Hold a small camera upright behind a drone's front window. Datum: top of the frame plate, centre plane, and the camera's front face at y = 0, with y positive to the rear.

- The 12 g camera is 22 mm wide, 14 mm high and 10 mm deep. Its 12 mm lens projects 11 mm forward, on an axis 10 mm above the plate. It has M2 threads either side of the lens at x = ±8.5.
- The plate has M3 nuts at x = ±16, y = 6.5.
- A cable grommet, 15 × 10 mm with round ends, stands on the plate at y = 8.5 and must stay free.
- Lugs at either side leave 42 mm of width. The window frame is at y = -12, the battery at y = 13.

The picture should not shake with the motors. One per aircraft, 50 a year.

Flat sheet with one bend gives both faces that this job needs: a foot on the plate and a wall for the camera. I use 1.5 mm 5052-H32, which bends without cracking at an inner radius of one thickness. For a 12 g camera that is stiff enough to need no rib.

The angle is 40 mm wide, so it clears the lugs by 1 mm a side and still leaves metal outside the M3 holes. The wall is 20 mm high and stands in front of the camera, whose lens passes through a 12.4 mm hole. Two 2.4 mm holes take the M2 screws.

The foot runs 11 mm behind the camera's face, short of the battery. A notch with round corners, 15.6 mm wide, leaves the grommet free. The camera covers most of the grommet, only 3 mm above the plate, and the lead runs straight down with no slack. So to service it, first unplug it from the video radio in the belly, then undo the two M3 screws and lift the bracket off with the camera.

The lens hole's edge is only 0.8 mm above the bend, and the notch's edge 1.7 mm behind it. Cut flat, both would be pulled out of shape, so the hole is drilled and the notch milled after bending.

The model, in OpenSCAD:

```openscad
// Camera bracket. About its heel on the top plate.

$fn = 96;
eps = 0.01;

// A place and its mirror image across the centre plane.
function both(x, y) = [[-x, y], [x, y]];

CLEAR = [[2, 2.4], [2.5, 2.9], [3, 3.4]];  // ISO 273 medium
SLIP = 0.3;  // play of printed fits
ARM_Z = 320;
CLAMP_H = 12;
PLATE_T = 2;
TOP_Z = ARM_Z + CLAMP_H + PLATE_T;
WAY = [12, 7];  // passes a JST plug; a slit grommet then closes it round the lead
WAY_Y = 71.5;
GROMMET_LIP = 1.5;
GROMMET_ROOM = GROMMET_LIP + SLIP;
WINDOW_Z = 344;
CAMERA_Y = -80;
LENS_D = 12;
CAMERA_SCREW_X = 8.5;
ANGLE_W = 40;
ANGLE_FOOT = 11;
ANGLE_H = 20;
ANGLE_T = 1.5;
ANGLE_SCREWS = both(16, -73.5);
CAMERA_WAY = [0, -WAY_Y];
LENS_HOLE = LENS_D + 0.4;

// Upright cutters through the material from z0 to z1.
module hole(d, z0, z1, at = [[0, 0]]) {
    for (p = at)
        translate([p[0], p[1], z0 - eps])
            cylinder(d = d, h = z1 - z0 + 2 * eps);
}

// A cutter towards the back, through the given length of material.
module bore(d, start, length) {
    translate(start)
        rotate([-90, 0, 0])
            translate([0, 0, -eps])
                cylinder(d = d, h = length + 2 * eps);
}

// Points of an arc about c, from angle a0 to a1.
function arc(c, r, a0, a1, n = $fn / 4) =
    [for (i = [0:n]) let (a = a0 + (a1 - a0) * i / n) c + r * [cos(a), sin(a)]];

// An angle's section, with its heel at the origin and an inner radius of one thickness.
module angle_outline(long, high, t) {
    bend = [2 * t, 2 * t];
    polygon(concat(
        [[long, 0], [long, t]],
        arc(bend, t, 270, 180),
        [[t, high], [0, high]],
        arc(bend, 2 * t, 180, 270)
    ));
}

ANGLE_Y = CAMERA_Y - ANGLE_T;

module grommet_notch() {
    r = WAY[1] / 2 + GROMMET_ROOM;
    w = WAY[0] + 2 * GROMMET_ROOM;
    translate([-w / 2 + r, CAMERA_WAY[1] - ANGLE_Y - WAY[1] / 2 - GROMMET_ROOM + r])
        offset(r = r)
            square([w - 2 * r, 2 * ANGLE_FOOT - 2 * r]);
}

lens = WINDOW_Z - TOP_Z;

difference() {
    rotate([90, 0, 90])
        linear_extrude(ANGLE_W, center = true)
            angle_outline(ANGLE_FOOT + ANGLE_T, ANGLE_H, ANGLE_T);
    hole(lookup(3, CLEAR), 0, ANGLE_T, [for (p = ANGLE_SCREWS) [p[0], p[1] - ANGLE_Y]]);
    translate([0, 0, -eps])
        linear_extrude(ANGLE_T + 2 * eps)
            grommet_notch();
    bore(LENS_HOLE, [0, 0, lens], ANGLE_T);
    for (s = [-1, 1])
        bore(lookup(2, CLEAR), [s * CAMERA_SCREW_X, 0, lens], ANGLE_T);
}
```
